An arm carries the upper roll shaft of a beading machine and swings 1.1° up and down on two pivot bolts, one each side, in bushes 36 mm outside and 15 long; places are from the crossing of pivot and shaft axes. The shaft's flanged bushes, 90 mm outside by 64 and 80 mm by 70, enter from 429 in front and 27 behind; the roll, 765 in front, pushes up with 15.8 kN, a 50 mm clevis foot, 378 in front and 52 above, down with 33.9 kN, and an M12 spring rod, 295 in front, up with 2.6 kN. An M12 x 1.25 depth screw stands 261 in front and 42 aside, 5 mm pads guide the nose between ways 112 apart, the dusty space is 120 wide, 71 high above the axis and 67 deep below it, but only 60 deep from 14 behind the pivot on, and 60 a year may take 4,000 euros of tooling. On the depth screw's side, a 6 mm pin 18 aside keeps the clevis square, an M6 nipple 378 in front and 20 above greases the front bush, and an M6 screw 261 in front and 42 above presses a friction plug on the depth screw.

Two solid blocks have to be joined round a long shaft. Sand casting in GJL-300 makes them in one piece, and the tooling money goes into one pattern and its core box.

The clevis stands almost over the front bush, which carries 15.8 × 757 / 389 = 30.7 kN. Little bending is left for the middle: 30.7 × 158 − 33.9 × 139 + 2.6 × 56 is about 0.3 kN m. A barrel 104 mm across with an 84 mm hole sees 5 MPa from that, so only the nose and the pivot end are full blocks, 116 mm wide.

The shaft fills the pivot block, so no pin can run through. The block leaves 18 mm beside the 80 mm rear seat, enough for a 15 mm pivot bush on each side.

Flats 50.9 mm from the centre take the pads with 0.1 mm of play. Only 5.9 mm of iron remains there outside the 90 mm seat, so the pads' threads lie 35 mm above and below the axis, where the bore curves away.

The part in build123d (millimetres):

```python
"""Rocker. A cored casting that carries both bearings of the upper shaft."""

from build123d import *

HEAD_W = 150
SIDE_T = 15
HEAD_GAP = HEAD_W - 2 * SIDE_T
WAY_L = 26
WAY_T = 4
X_WAY = -166
WAY_GAP = HEAD_GAP - 2 * WAY_T
FRONT_SEAT, REAR_SEAT, FRONT_BUSH_L, REAR_BUSH_L = 90, 80, 64, 70
NIPPLE_THREAD = 6
X_ROLL = -512
X_PIVOT = 253
X_ROCKER, X_ROCKER_END = -176, 280
ROCKER_W, ROCKER_UP, ROCKER_DOWN, ROCKER_CHAMFER, SIDE_PLAY = 116, 58, 56.5, 12, 0.1
X_NOSE_BLOCK, X_PIVOT_BLOCK, BARREL_D, CAST_R, CAST_DRAFT = 14, 195, 104, 4, 1.2  # the draft is that of a half
ROCKER_CHIN = 6  # a bevel under the nose clears the work's edge at the full throat
ROCKER_BORE = 84
X_ROCKER_STEP = X_ROCKER_END - REAR_BUSH_L - 5
PAD_L = 20
PAD_T = 5
PAD_INSET = 1
PAD_TAP_L = 13
PAD_SCREWS = (-35, 35)
Y_PAD = WAY_GAP / 2 - SIDE_PLAY - PAD_T
X_PAD, X_PAD_SEAT, Z_ROCKER_NIPPLE = X_ROCKER + PAD_INSET + PAD_L / 2, X_WAY + WAY_L / 2 + 7, 20
PIVOT_SEAT = 36
X_SPRING = -42
SPRING_STUD = 12
DEPTH_AT, DEPTH_THREAD, DEPTH_PITCH, DEPTH_TRAVEL = (-8, 42), 12, 1.25, 4.5
DEPTH_ENGAGED = 11
DEPTH_RECESS = 36
Z_DEPTH_SEAT = ROCKER_UP - 10
DEPTH_THREAD_L = DEPTH_ENGAGED + DEPTH_TRAVEL
DEPTH_TAP_L = DEPTH_THREAD_L + 1.5
Z_PLUG = Z_DEPTH_SEAT - 6
PLUG_THREAD = 6
LEAD_IN, LEAD_IN_L = 0.7, 1.5  # the chamfer by which a bush is pressed in
X_RAM = -125
CLEVIS_D = 50
CLEVIS_SINK = 6
CLEVIS_DOWEL_Y = 18
CLEVIS_DOWEL_HOLE = (6.5, 5.5)
PITCH = {3: 0.5, 4: 0.7, 5: 0.8, 6: 1, 8: 1.25, 10: 1.5, 12: 1.75, 16: 2, 20: 2.5, 24: 3}
RISING = (Align.CENTER, Align.CENTER, Align.MIN)
SIDES = (-1, 1)
PX, NX, PY, NY, PZ, NZ = (1, 0, 0), (-1, 0, 0), (0, 1, 0), (0, -1, 0), (0, 0, 1), (0, 0, -1)


def aim(at, way, x=None):
    """The place at a point whose z axis points the given way."""
    return Location(Plane(origin=at, x_dir=x or (PZ if abs(way[0]) > 0.9 else PX), z_dir=way))


def outline(points, plane=Plane.XY):
    """A closed outline through (u, v) or (u, v, corner radius)."""
    with BuildSketch(plane) as sketch:
        with BuildLine():
            Polyline(*[p[:2] for p in points], close=True)
        make_face()
        for u, v, radius in (p for p in points if len(p) == 3):
            fillet(sketch.vertices().sort_by_distance((u, v, 0))[0], radius)
    return sketch.sketch


def drill(places, way, diameter, depth):
    """Holes in the piece that is being built."""
    with Locations(*[aim(at, way) for at in places]):
        Cylinder(diameter / 2, depth, align=RISING, mode=Mode.SUBTRACT)


def tap(places, way, thread, depth, pitch=None):
    """Blind tapped holes; the core hole runs three pitches deeper."""
    pitch = pitch or PITCH[thread]
    drill(places, way, thread, depth)
    drill(places, way, thread - pitch, depth + 3 * pitch)


def boss(places, way, diameter, height):
    """Round bosses on the piece that is being built."""
    with Locations(*[aim(at, way) for at in places]):
        Cylinder(diameter / 2, height, align=RISING)


def block(xs, ys, zs, mode=Mode.ADD):
    """A block between two values of each of x, y and z."""
    with Locations((sum(xs) / 2, sum(ys) / 2, sum(zs) / 2)):
        Box(abs(xs[1] - xs[0]), abs(ys[1] - ys[0]), abs(zs[1] - zs[0]), mode=mode)


def on_rocker(x):
    return x - X_PIVOT


def rocker_body(stock=0):
    """A nose block and a pivot block with a barrel between; the pattern has stock and draft on the faces that are machined."""
    side, top, draft = ROCKER_W / 2 + stock, ROCKER_UP + stock, CAST_DRAFT if stock else 0
    half = [(ROCKER_W / 2 - ROCKER_CHAMFER, -ROCKER_DOWN), (side, stock + ROCKER_CHAMFER - ROCKER_DOWN), (side + draft, 0), (side, top)]
    first, last, chin = on_rocker(X_NOSE_BLOCK), on_rocker(X_PIVOT_BLOCK), ROCKER_CHIN + stock
    with BuildPart() as part:
        for end, shoulder, way in ((on_rocker(X_ROCKER) - stock, first, 1), (on_rocker(X_ROCKER_END) + stock, last, -1)):
            corner = [(end, chin - ROCKER_DOWN), (end + chin, -ROCKER_DOWN)] if way > 0 else [(end, -ROCKER_DOWN)]
            sides = [(end, top), (end - way * draft, 0), *corner, (shoulder, -ROCKER_DOWN), (shoulder + way * CAST_DRAFT, 0), (shoulder - way * CAST_DRAFT * stock / ROCKER_UP, top)]
            extrude(outline(sides, Plane.XZ), amount=ROCKER_W, both=True)
        extrude(outline(half + [(-y, z) for y, z in half[::-1]], Plane.YZ), amount=X_PIVOT - X_ROLL, both=True, mode=Mode.INTERSECT)
        boss([(first, 0, 0)], PX, BARREL_D, last - first)
        fillet(part.edges(Select.NEW), CAST_R)
    return part.part


front, back, side = on_rocker(X_ROCKER), on_rocker(X_ROCKER_END), ROCKER_W / 2
depth = (on_rocker(DEPTH_AT[0]), DEPTH_AT[1])
with BuildPart() as part:
    add(rocker_body())
    drill([(front, 0, 0)], PX, FRONT_SEAT, FRONT_BUSH_L + 2)
    drill([(front, 0, 0)], PX, ROCKER_BORE, X_ROCKER_STEP - X_ROCKER)
    drill([(back, 0, 0)], NX, REAR_SEAT, X_ROCKER_END - X_ROCKER_STEP)
    for x, way, seat in ((front, PX, FRONT_SEAT), (back, NX, REAR_SEAT)):
        with Locations(aim((x, 0, 0), way)):
            Cone(seat / 2 + LEAD_IN, seat / 2, LEAD_IN_L, align=RISING, mode=Mode.SUBTRACT)
    drill([(0, -side, 0)], PY, PIVOT_SEAT, ROCKER_W)
    for s in SIDES:
        block((front, on_rocker(X_PAD_SEAT)), (s * Y_PAD, s * side), (-ROCKER_UP, ROCKER_UP), Mode.SUBTRACT)
        tap([(on_rocker(X_PAD), s * Y_PAD, z) for z in PAD_SCREWS], (0, -s, 0), 6, PAD_TAP_L)
    drill([(on_rocker(X_RAM), 0, ROCKER_UP)], NZ, CLEVIS_D, CLEVIS_SINK)
    drill([(on_rocker(X_RAM), CLEVIS_DOWEL_Y, ROCKER_UP - CLEVIS_SINK)], NZ, *CLEVIS_DOWEL_HOLE)
    drill([(on_rocker(X_SPRING), 0, ROCKER_UP)], NZ, SPRING_STUD, ROCKER_UP)
    drill([(*depth, Z_DEPTH_SEAT)], PZ, DEPTH_RECESS, ROCKER_UP - Z_DEPTH_SEAT)
    tap([(*depth, Z_DEPTH_SEAT)], NZ, DEPTH_THREAD, DEPTH_TAP_L, DEPTH_PITCH)
    drill([(depth[0], side, Z_PLUG)], NY, PLUG_THREAD, side - DEPTH_AT[1])
    drill([(on_rocker(X_RAM), side, Z_ROCKER_NIPPLE)], NY, NIPPLE_THREAD, side)

result = part.part
```
